A 260 kg machine is moved by hand pallet truck. This part guides one fork through its hollow steel base, and 200 are needed a year.

Heights are from the floor, x from the base's middle.
- The fork enters through openings in both side skirts, 255 mm wide and 95 mm high with 2 mm corners. The skirts' inner faces are at x = ±372.3 and end 8 mm above the floor.
- Two lengthwise ribs, 2.66 mm thick, cross above at x = ±150, and the lift must pass into them.
- The truck's rollers come down to the floor under the base.
- Half the machine's weight rests on one fork, doubled for bumps: 2.6 kN.
- Fork tips must find no edge to catch on.

The rollers need the floor, so the tunnel is a channel open below: a roof and two sides, folded from 1.9 mm S235 and laser cut to length.

Its inside is 255 mm wide and 95 mm high with 2 mm bend radii, exactly the openings in the skirts. A fork tip slides from skirt to tunnel without meeting a step. The length of 744.7 mm fills the space between the skirts, so each end can be welded to a skirt along its roof and sides.

The roof needs little strength of its own. The fork lifts it straight against the two ribs, and the sheet is squeezed between them rather than bent: 1.3 kN on each rib over a 160 mm fork and 2.66 mm of edge is about 3 MPa. The sides end 8 mm above the floor, level with the skirts. There are no holes.

CAD program (CadQuery, mm):

```python
"""Fork tunnel."""

import cadquery as cq

SKIRT_Z = 8
BASE_HALF = 375
DECK_T = 2.66
TUNNEL_T = 1.9
TUNNEL_R = 2
FORK_WIDE = 255
FORK_TOP = 95

length = 2 * (BASE_HALF - DECK_T)
height = FORK_TOP - SKIRT_Z

opening = (
    cq.Workplane("XY", origin=(0, 0, SKIRT_Z))
    .box(length, FORK_WIDE, height, centered=(True, True, False))
    .edges("|X and >Z")
    .fillet(TUNNEL_R)
)

tunnel = (
    cq.Workplane("XY", origin=(0, 0, SKIRT_Z))
    .box(length, FORK_WIDE + 2 * TUNNEL_T, height + TUNNEL_T, centered=(True, True, False))
    .edges("|X and >Z")
    .fillet(TUNNEL_R + TUNNEL_T)
    .cut(opening)
)

result = tunnel
```
